Each end of a scrubbing roller runs on a short stub shaft, and at 300 machines a year that makes 600. Take the outer face of the side plate as zero, with outward positive. Two 6001 bearings (12 x 28 x 8) lie at -22 to -14 and -3 to 5 mm. Inward, from -50 to -26, sits a hexagonal driver with a 12 mm bore; outward, from 5 mm, a pulley or collar with the same bore. Both have holes for 4 mm cross pins, at -38 and 10 mm. The belt pulls with up to 300 N at 17.5 mm and brings 5.6 N m at peak. Dirty water with detergent surrounds it.

Detergent and water rule out plain steel, and the shape is round throughout, so I turn it from stainless 303, which cuts freely.

The diameter follows the bearings. The belt's 300 N acts 16.5 mm beyond the outer bearing's middle, which gives 5 N m and 29 MPa in the 12 mm section; the pin's hole, nearer the belt, sees about the same. A key would not hold driver and pulley endwise, so the torque goes through 4 mm pins. At 5.6 N m each end of a pin carries 5,600 / 12 = 467 N, or 37 MPa in shear.

A 16 mm collar, 4 mm long, lies between driver and inner bearing and locates both. From it, one straight 50 mm length at 12.01 mm takes both bearings and the pulley, so these go on from one end. The pin holes are 3.98 mm, for a press fit.

The part in build123d (millimetres):

```python
"""Roller shaft."""

from build123d import *

WHEEL_W = 42
WHEEL_X = 258
HUB_D = 140
HUB_L = 25
DRIVE_X = 188
DRIVE_PILOT = 56
BRUSH_NECK = 28
KNUCKLE = (20, 4, 60)
DOOR_PLAY = 1  # end room under the knuckle, and under the pin's clip
PIN_D = 10
PIN_GRIPS = {"Link pin": 13, "Fork pin": 20, "Lift pin": 36, "Door pin": KNUCKLE[2] + 10 + 2 * DOOR_PLAY}
REAR_WALL = 235
WALL_T = 4
HANDLE_Y = 362
POST_END = 18.5
CLEAR = {3: 3.4, 4: 4.5, 5: 5.5, 6: 6.6, 8: 9}


def outline_face(points):
    """A face through corners (x, y) or (x, y, radius)."""
    if isinstance(points, Face):
        return points
    face = Face(Wire.make_polygon([p[:2] for p in points]))
    for x, y, *r in points:
        if r and r[0]:
            face = face.fillet_2d(r[0], [face.vertices().sort_by_distance((x, y, 0))[0]])
    return face if face.normal_at().Z > 0 else -face


def stepped(z, *lands, edge=0.5, hollow=False):
    """A profile of lands (diameter, length), with its ends chamfered."""
    points, way = [], 1 if hollow else -1
    for d, length in lands:
        points += [(d, z), (d, z + length)]
        z += length
    (d0, z0), (d1, z1) = points[0], points[-1]
    return [(d0 + way * 2 * edge, z0), (d0, z0 + edge), *points[1:-1], (d1, z1 - edge), (d1 + way * 2 * edge, z1)]


def pin_profile(grip):
    return stepped(-grip - 3.6, (PIN_D - 0.03, 2.45), (8, 1.05), (PIN_D - 0.03, grip + 0.1), (16, 3))  # groove for a DIN 6799 clip


SEAT = WHEEL_X - DRIVE_X  # along the axle from the drive plate's inner face
POST_L = HANDLE_Y - REAR_WALL - WALL_T
TYRE_RING = [(HUB_D + more, WHEEL_W / 2 + z) for more, z in ((0, -6), (4, -4), (4, 4), (0, 6))]  # keeps the tyre from walking off
TURNED = {
    "Axle": (stepped(-30, (20.01, 32.7), (19, 1.3), (20.01, 54), (26, SEAT - 58), (20, HUB_L - 1), (9.4, 3), (12, 18), edge=1), None),  # k5 seats for 6204, DIN 471 groove, M12
    "Axle housing": (stepped(4, (DRIVE_PILOT, 4), (90, 10), (58, 48)), stepped(4, (46.99, 14), (41, 26), (46.99, 22), hollow=True)),
    "Wheel hub": ([*stepped(0, (HUB_D, WHEEL_W), edge=1)[:2], *TYRE_RING, *stepped(0, (HUB_D, WHEEL_W), edge=1)[2:]], stepped(0, (20.02, HUB_L), (HUB_D - 24, WHEEL_W - HUB_L), hollow=True)),
    "Roller housing": (stepped(-22, (40, 22), (70, 5)), stepped(-22, (27.99, 8), (23, 11), (27.99, 8), hollow=True)),  # 6001 seats
    "Roller shaft": (stepped(-50, (12, 24), (16, 4), (12.01, 50)), None),
    "Brush hub": ([(66, 44), (86, 50), (86, 60), (56, 68), (BRUSH_NECK, 70), (BRUSH_NECK, 79.5), (BRUSH_NECK - 1, 80)], [(11, 44), (11, 50), (5.5, 50), (5.5, 56), (10.05, 56), (10.05, 80)]),
    **{name: (pin_profile(grip), None) for name, grip in PIN_GRIPS.items()},
    "Handle post": ([(21, 0), (22, 0.5), (22, POST_L - 26), (37, POST_L - 12), (37, POST_L + 12), (24, POST_L + POST_END)], [(CLEAR[8], 0), (CLEAR[8], POST_L + POST_END)])}
CROSS_PINS, CROSS_PIN_SEAT = (-38, 10), 3.98  # ISO 2338, 4 m6


def lathe_body(outside, inside=None):
    bore = inside[::-1] if inside else [(0, outside[-1][1]), (0, outside[0][1])]
    with BuildPart(mode=Mode.PRIVATE) as body:
        with BuildSketch(Plane.XZ):
            add(outline_face([(d / 2, z) for d, z in outside + bore]))
        revolve(axis=Axis.Z)
    return body.part


with BuildPart() as shaft:
    add(lathe_body(*TURNED["Roller shaft"]))
    with Locations(*[Pos(0, 0, z) * Rot(90, 0, 0) for z in CROSS_PINS]):
        Cylinder(CROSS_PIN_SEAT / 2, 20, mode=Mode.SUBTRACT)

result = shaft.part
```
